One short link opens a toy robot's hatch and raises its head as the body stands up.

What it connects: two steel pins with 4 mm shoulders, 59.2 mm apart and parallel. Each shoulder leaves 3.6 mm between the boss behind it and the pin's 6 mm head.

What it carries: an overload clutch on the driven side jumps at 0.25 N m. The crank there is 15 mm long and stands at worst about 50° to the link, so the link sees up to 22 N, pushing or pulling.

How it lives: it swings through about 105° against one pin at every change, dry, for the life of the toy. It should run freely, but lost motion shows up at the head.

Quantity: 200,000 a year.

At 22 N strength is easy; wear and buckling decide. Acetal runs dry on steel, so the link needs no bushes, and it is moulded flat in a simple two-part tool.

The bores are 4.2 for the 4 mm shoulders, 0.2 of play each. The link is 3.2 thick in the 3.6 gap, so it can't bind between boss and head.

The bar is 3.4 wide. Bending in its thin direction, it buckles at π² x 2,800 MPa x 9.3 mm⁴ / 59.2² = 73 N, over three times the load. The pull stress is only 22 / (3.4 x 3.2) = 2 MPa.

The eyes are 7.4 across, which leaves 1.6 mm round each bore and covers the pin's 6 mm head. Both ends are alike, so it can't be fitted the wrong way round.

CAD program (build123d, mm):

```python
"""Head link."""

import math
from build123d import *

DRAFT = 0.7
JOURNAL_RUN = 4.2
NECK = (-7, 244)
HATCH_HINGE = (48, 266)
HATCH_SWING = 78
LEVER_CRANK = (15.05, 328)
LINK_CRANK = (12, 237)
LINK_X = (-28.05, -24.85)


def spot(axis, u, v, w):
    """(u, v) across the axis and w along it: (y, z) across x, (x, z) across y, (x, y) across z."""
    return Vector({"x": (w, u, v), "y": (u, w, v), "z": (u, v, w)}[axis])


def polar(centre, radius, angle):
    return (centre[0] + radius * math.cos(math.radians(angle)), centre[1] + radius * math.sin(math.radians(angle)))


def lean(depth, angle=DRAFT):
    return abs(depth) * math.tan(math.radians(angle))


def turned(profile, axis="z", at=(0, 0)):
    """A revolve of (radius, place) about the axis through at."""
    return Solid.revolve(Face(Wire.make_polygon([spot(axis, at[0] + r, at[1], w) for r, w in profile])), 360, Axis(spot(axis, *at[:2], 0), spot(axis, 0, 0, 1)))


def bore(at, axis, mouth, end, d, draft=0.0):
    """A hole with a lead-in of 0.3 at its mouth."""
    return turned([(0, mouth), (d / 2 + 0.3, mouth), (d / 2, mouth + math.copysign(0.3, end - mouth)), (d / 2 - lean(end - mouth, draft), end), (0, end)], axis, at)


def pair(*solids):
    return [*solids, *(s.mirror(Plane.YZ) for s in solids)]


def cut(*solids):
    add([s for solid in solids for s in solid.solids()], mode=Mode.SUBTRACT, clean=False)


LINK_PIN = polar(NECK, *LINK_CRANK)
LEVER_PIN = polar(HATCH_HINGE, LEVER_CRANK[0], LEVER_CRANK[1] - HATCH_SWING)

with BuildPart() as part:
    with BuildSketch():
        Rectangle(math.dist(LINK_PIN, LEVER_PIN), 3.4)
        with GridLocations(math.dist(LINK_PIN, LEVER_PIN), 0, 2, 1):
            Circle(3.7)
    extrude(amount=LINK_X[1] - LINK_X[0])
    cut(*pair(bore((math.dist(LINK_PIN, LEVER_PIN) / 2, 0), "z", 0, 4, JOURNAL_RUN)))

result = part.part
```
